A bench-mounted welding positioner stands on two parallel feet, one under each side frame. Design the foot. Lengths run from its middle, heights from the bench.

- Upright: 3 mm folded sheet, resting on the foot 44 mm above the bench. It covers 137 mm one way and 36 mm the other, and lies from 15 mm inboard to 8 mm outboard of the foot's centreline.
- Pads: one 4 mm thick under each end, starting 142 mm from the middle.
- Bench bolts: M10, 175 mm each way from the middle, tightened from above with a 24 mm wide socket.
- Load: up to 600 N down on one foot, from a 42 kg machine and 50 kg of off-centre work.
- Room: 420 mm long, 90 mm wide.
- Dust and weld spatter.
- 2,000 a year.

The foot is a short beam between two pads that must also let a socket reach its bolts. I use 40 x 40 x 2.5 mm square tube in S235, which welds to the upright and pads and fills the 40 mm between them.

Both ends are sawn at 45°, so the tube is 380 mm long below and 300 mm above. That opens it over each bolt: the top wall ends 22 mm short of the bolt's axis, and the side walls are 35 mm apart inside. The 11 mm holes go through the bottom wall only, so the bolts cannot crush the tube.

The top is flat for 15 mm each side of the centreline, so the upright's web lands just where the corner radius ends.

With 600 N in the middle of the 284 mm between pads, bending is 600 x 0.284 / 4 = 43 N m. On a section modulus of 4.1 cm³ that is about 10 MPa.

The model, in FreeCAD:

```python
"""Foot. Z = 0 is the tube's mid-height, 24 mm above the bench."""

import FreeCAD as App
import Part
from FreeCAD import Vector

CLEAR = {3: 3.4, 4: 4.5, 5: 5.5, 6: 6.6, 8: 9, 10: 11}
FOOT = 40
FOOT_WALL = 2.5
FOOT_L = 380
ANCHOR_IN = 15


def bar(inset, r):
    """A square bar along Y with its long edges rounded."""
    side = FOOT - 2 * inset
    box = Part.makeBox(side, FOOT_L, side, Vector(-side / 2, -FOOT_L / 2, -side / 2))
    return box.makeFillet(r, [e for e in box.Edges if abs(e.Length - FOOT_L) < 1e-6])


foot = bar(0, 2 * FOOT_WALL).cut(bar(FOOT_WALL, FOOT_WALL))

mitres = [(-FOOT_L / 2, -FOOT / 2), (FOOT_L / 2, -FOOT / 2), (FOOT_L / 2 - FOOT, FOOT / 2), (FOOT - FOOT_L / 2, FOOT / 2)]
profile = Part.makePolygon([Vector(-FOOT, y, z) for y, z in mitres + mitres[:1]])
foot = foot.common(Part.Face(profile).extrude(Vector(2 * FOOT, 0, 0)))

for s in (-1, 1):  # M10 anchor bolts
    foot = foot.cut(Part.makeCylinder(CLEAR[10] / 2, FOOT / 2, Vector(0, s * (FOOT_L / 2 - ANCHOR_IN), -FOOT / 2)))

result = foot.removeSplitter()
Part.show(result)
```
